Navigation and communication units need a common base inside a vehicle's dry hull. x runs aft from the front end of two supporting bars and y to starboard, in mm.

- Bars: 230 long, centred at y ±50, with M4 threads at x 24 and 206. End plates close both ends.
- Heading unit at (132, 0): 64 × 84, 0.65 kg, four M4 threads in its base at 50 × 64. Two 3.1 dowel holes lie at y ±18. Whenever it is refitted, it must point within 0.2° of its nominal direction.
- Modem at (198, 0): 52 × 84, 0.33 kg, four M4 threads at 38 × 64.
- Circuit board at (48, 0): 80 × 80, on four M3 male stand-offs at 70 × 70.
- Width available: 150.
- Handling shock 3 g. Twelve trays a year.

A flat plate does this job: 226 × 132 × 3 mm with rounded corners, 2 mm short of the end plates at each end. It is laser cut from 5052-H32, drilled, tumbled and anodised.

Strength does not set the thickness. The heading unit at 3 g puts 19 N on a 100 mm span, about 5 MPa over a strip as wide as the unit. The 3 mm gives six turns of M3 thread for the stand-offs and contains the 2.3 mm deep countersinks for the bar screws.

Screws alone would let the heading unit turn: 0.25 mm of play at each, over an 81 mm diagonal, is ±0.35°. Two reamed holes therefore take pressed 3 mm dowels. In the unit's 3.1 mm holes, 36 mm apart, they hold it to ±0.16°.

The units' own screws come up from below through clearance holes.

CAD program (build123d, mm):

```python
"""Payload tray."""

from dataclasses import dataclass
from build123d import *

RAIL_X = 50
RAIL_END = 24
PAYLOAD_RAIL_L = 230
BATTERY_RAIL_L = 330
TRAY_T, TRAY_W, TRAY_GAP = 3, 132, 2
PACKS_AT = (79, 233)
STRAP_PITCH = 90
CONTROLLER_PITCH = 70
BOW_CONTROLLER_AT = 48
DOWEL_D = 3
DOWEL_X = 18
PITCHES = {2.5: 0.45, 3: 0.5, 4: 0.7, 5: 0.8, 6: 1, 8: 1.25, 10: 1.5, 12: 1.75, 33: 1.5}
CLEARANCE = {2.5: 2.9, 3: 3.4, 4: 4.5, 5: 5.5, 6: 6.6, 8: 9}
SUNK_HEAD = 2.24  # times the thread, ISO 10642


@dataclass
class Holes:
    """Like holes, each running down its place's z. depth is that of the full diameter."""
    places: list
    d: float
    depth: float
    tap: float = 0
    thread: float = 0
    sink: float = 0
    reamed: bool = False

    def cut(self):
        r = self.d / 2
        mouth = [(self.sink / 2, 0), (r, r - self.sink / 2)] if self.sink else [(r, 0)]
        if self.tap:
            mouth = [(self.tap / 2, 0), (self.tap / 2, -self.thread), (r, -self.thread)]
        corners = [(0, 0), *mouth, (r, -self.depth), (0, -self.depth - 0.6 * r)]
        drill = Solid.revolve(Face(Wire.make_polygon([(x, 0, z) for x, z in corners])), 360, Axis.Z)
        with Locations(*self.places):
            add(drill, mode=Mode.SUBTRACT)

    def threads(self):
        return [{"male": False, "d": self.tap, "pitch": PITCHES[self.tap], "from": p.position, "to": (p * Pos(0, 0, -self.thread)).position} for p in self.places]


def tapped(places, size, thread):
    return Holes(places, round(size - PITCHES[size], 2), thread + 2 * PITCHES[size], size, thread)


def tapped_through(places, size, wall):
    return tapped(places, size, wall + 2 * PITCHES[size])


def clear(places, size, wall):
    return Holes(places, CLEARANCE[size], wall + 1)


def sunk(places, size, wall, below=0):
    """For countersunk heads whose tops lie this far below the places."""
    return Holes(places, CLEARANCE[size], wall + 1, sink=SUNK_HEAD * size + 2 * below)


def reamed(places, d, wall):
    return Holes(places, d, wall + 2, reamed=True)


def grid(x, y, along, across, z=0):
    return [Pos(x + dx / 2, y + dy / 2, z) for dx in sorted({-along, along}) for dy in sorted({-across, across})]


@dataclass
class Unit:
    """A bought, boxed unit: where it stands on its tray, its size, and the tapped holes in its base."""
    at: tuple
    size: tuple
    pitch: tuple
    screw: float

    @property
    def screws(self):
        return grid(*self.at, *self.pitch)

    @property
    def holes(self):
        return tapped([p * Rot(180, 0, 0) for p in grid(0, 0, *self.pitch)], self.screw, 7)


def drill(*patterns):
    for holes in patterns:
        holes.cut()


STRAPS_AT = [z + side * STRAP_PITCH / 2 for z in PACKS_AT for side in (-1, 1)]


def rail_stops(length):
    """Where a tray is screwed to its bars: here, 24 mm from each end. The other places are for a battery tray on longer bars."""
    return STRAPS_AT if length == BATTERY_RAIL_L else (RAIL_END, length - RAIL_END)


def tray_screws(length):
    return [Pos(x, y) for x in rail_stops(length) for y in (-RAIL_X, RAIL_X)]


ATTITUDE = Unit((132, 0), (64, 84, 66), (50, 64), 4)
MODEM = Unit((198, 0), (52, 84, 48), (38, 64), 4)
BOW_POSTS = grid(BOW_CONTROLLER_AT, 0, CONTROLLER_PITCH, CONTROLLER_PITCH)
DOWELS = grid(*ATTITUDE.at, 0, 2 * DOWEL_X)
PAYLOAD_TRAY_HOLES = [clear(ATTITUDE.screws + MODEM.screws, 4, TRAY_T), sunk(tray_screws(PAYLOAD_RAIL_L), 4, TRAY_T, 0.05),
                      tapped_through(BOW_POSTS, 3, TRAY_T), reamed(DOWELS, DOWEL_D - 0.02, TRAY_T)]
rail_length = PAYLOAD_RAIL_L
length = PAYLOAD_RAIL_L - 2 * TRAY_GAP
width = TRAY_W
holes = PAYLOAD_TRAY_HOLES

with BuildPart() as part:
    with BuildSketch():
        with Locations((rail_length / 2, 0)):
            RectangleRounded(length, width, 8)
    extrude(amount=-TRAY_T)
    drill(*holes)

result = part.part
```
